- Links the left driven wheel and front castor of a load-carrying robot, and swings on a pivot between them.
- Datum: wheel axle at this part's inboard face; x forward, z up.
- Drive: flange Ø120 on the inboard face, pilot Ø86, six M5 on a 109 circle, the first 30° from level.
- Pivot: welded boss, Ø42, at x 200, z 0.
- Castor: swivel at x 363, 53 inboard; its 64 x 64 plate has its top at z 21 and takes four M6, 50 x 50.
- Rubber buffers Ø25, tops at z −33, at x −95 and 307, 5 outboard, must stop the swing at 3.5° each way.
- Room: wheel 16 outboard; floor plate at z −53, open within 66 of the axle.
- Load: castor 0.7 kN, wheel 0.6 kN; up to double on a step or with the robot's load to one side.
- Indoors; 1,000 a year.

One piece has to hold an upright drive flange and a level castor seat. A 10 mm S235 plate does both: it is laser-cut, and the castor's pad is bent over at an inner radius of 12. The holes for drive and castor are tapped, so no nuts are needed.

The castor sits 58 mm inboard of the plate's middle, so 0.7 kN twists the neck behind the pad with about 40 N m. The neck is 51 mm deep there, which gives about 27 MPa of shear. The stress gathers at the bend relief, so its corners are rounded R5 and R15. The lower edge drops 6 mm further under it for depth.

Round the axle the plate widens to a disc of 62 mm radius, which leaves metal outside the drive's screws. Two flats on the lower edge, 14 and 26 mm below the axle, meet the buffers at exactly 3.5°.

The part in build123d (millimetres):

```python
"""Left rocker. The origin lies on the floor midway between the drive wheels, with y to the left; the brief's datum is at (0, 236, 83)."""

import functools
import math
from build123d import *

CORNERS = ((1, -1), (-1, 1), (1, 1), (-1, -1))
BASE_TOP = 30
CASTOR_H = 104
CASTOR_PITCH = 50
FRONT_CASTOR = (363, 183)
WHEEL_D = 166
AXLE_Z = WHEEL_D / 2
ROCKER_Y, ROCKER_T, ROCKER_BEND, PIVOT_X, ROCKER_SWING = 236, 10, 12, 200, 3.5
BUFFER_X, BUFFER_D, BUFFER_H, BELLY_Z, PAD_X = (-95, 307), 25, 20, 42, (250, 335)
RELIEF, RELIEF_R, KEEL_Z, KEEL_RUN = (18, 5), 15, 36, 60  # the castor pad's bend relief is round at both ends, and the belly is deeper under it
FLANGE_PCD = 109
UP = (0, 0, 1)
AHEAD = (1, 0, 0)
HIGH = (Align.CENTER, Align.CENTER, Align.MAX)


def slope(angle):
    return math.tan(math.radians(angle))


def at(x, y, z, way=UP, across=None):
    """A place whose z points along way."""
    return Plane((x, y, z), x_dir=across or ((0, 1, 0) if abs(way[0]) > 0.9 else AHEAD), z_dir=way).location


def level(points, z, way=UP):
    return [at(x, y, z, way) for x, y in points]


def ring(pcd, count, start=0, centre=(0, 0)):
    return [(centre[0] + pcd / 2 * math.cos(a), centre[1] + pcd / 2 * math.sin(a)) for a in (math.radians(start + 360 * k / count) for k in range(count))]


def grid(dx, dy, centre=(0, 0)):
    return sorted({(centre[0] + a * dx / 2, centre[1] + b * dy / 2) for a, b in CORNERS})


def outline(*corners):
    """A face through corners (x, y) or (x, y, radius)."""
    with BuildSketch() as face:
        Polygon(*[c[:2] for c in corners], align=None)
        for c in corners:
            if len(c) > 2:
                fillet(face.vertices().sort_by_distance((c[0], c[1], 0))[0], c[2])
    return face.sketch


def bent(path, thickness, radius):
    """The section of a bent sheet whose one face runs along path, with the metal on its left."""
    ways = [(Vector(b) - Vector(a)).normalized() for a, b in zip(path, path[1:])]
    near, far = [], []
    for point, before, after in zip(path, [ways[0], *ways], [*ways, ways[-1]]):
        middle = before + after
        other = Vector(point) + Vector(-middle.Y, middle.X) * (thickness / (1 + before.dot(after)))
        turn = before.cross(after).Z
        radii = [[], []] if abs(turn) < 1e-6 else [[radius + thickness], [radius]][:: 1 if turn > 0 else -1]
        near.append((*point, *radii[0]))
        far.append((other.X, other.Y, *radii[1]))
    return outline(*near, *far[::-1])


def drill(d, places, depth):
    """Holes into the faces at places; a tapped hole has its thread's diameter."""
    with Locations(*places):
        Cylinder(d / 2, depth, align=HIGH, mode=Mode.SUBTRACT)


def castor_screws(x, y):
    return grid(CASTOR_PITCH, CASTOR_PITCH, (x, y))


FLANGE_SCREWS = ring(FLANGE_PCD, 6, 30)
BOSS_OD = 42
PILOT = 86


def drive_place(side):
    return at(0, side * ROCKER_Y, AXLE_Z, (0, side, 0))


def over_buffer(x):
    """The height of the rocker's edge that meets the buffer at x at the end of its swing."""
    reach = abs(x - PIVOT_X) + BUFFER_D / 2
    return AXLE_Z - (AXLE_Z - BASE_TOP - BUFFER_H - reach * slope(ROCKER_SWING)) * math.cos(math.radians(ROCKER_SWING))


@functools.cache
def make_right_rocker():
    (tail, nose), (tail_z, nose_z) = BUFFER_X, map(over_buffer, BUFFER_X)
    bend_z, bend_y, (x, y) = CASTOR_H - ROCKER_BEND, ROCKER_Y - ROCKER_BEND, FRONT_CASTOR
    keel = [(PIVOT_X - KEEL_RUN, BELLY_Z), (PIVOT_X, KEEL_Z), (PAD_X[0], KEEL_Z)]
    relief = [(PAD_X[0], bend_z), (PAD_X[0], bend_z - RELIEF[1], RELIEF[1]), (PAD_X[0] - RELIEF[0], bend_z - RELIEF[1], RELIEF_R)]
    with BuildPart() as rocker:
        with BuildSketch(Plane.XZ.offset(ROCKER_Y)):
            add(outline((tail - 18, tail_z, 3), (-40, tail_z), (0, BELLY_Z), *keel, (nose - 27, BELLY_Z, 10), (nose - 16, nose_z, 6), (nose + 17, nose_z, 3), (PAD_X[1], nose_z + 12, 6), (PAD_X[1], bend_z),
                        *relief, (PAD_X[0] - 26, 126, 15), (0, 134), (tail - 18, 100, 10)))
            with Locations((0, AXLE_Z)):
                Circle(62)
                Circle(PILOT / 2 + 0.15, mode=Mode.SUBTRACT)
            with Locations((PIVOT_X, AXLE_Z)):
                Circle(BOSS_OD / 2 + 0.15, mode=Mode.SUBTRACT)
        extrude(amount=ROCKER_T)
        extrude(Plane.YZ.offset(PAD_X[0]) * bent([(-ROCKER_Y, bend_z - 4), (-ROCKER_Y, CASTOR_H), (4 - bend_y, CASTOR_H)], ROCKER_T, ROCKER_BEND), PAD_X[1] - PAD_X[0])
        pad = [(PAD_X[0], bend_y), (PAD_X[1], bend_y), (PAD_X[1], y + 33, 4), (x + 33, y + 33, 8), (x + 33, y - 33, 8), (x - 40, y - 33, 15), (PAD_X[0], y + 17, 15)]
        extrude(Pos(0, 0, CASTOR_H) * outline(*[(a, -b, *r) for a, b, *r in pad[::-1]]), ROCKER_T, dir=UP)
        drill(5, [drive_place(-1) * p for p in level(FLANGE_SCREWS, ROCKER_T)], ROCKER_T)
        drill(6, level(castor_screws(x, -y), CASTOR_H + ROCKER_T), ROCKER_T)
    return rocker.part


shape = make_right_rocker()
plane = Plane.XZ

with BuildPart() as other:
    add(shape)
    mirror(about=plane, mode=Mode.REPLACE)

result = other.part
```
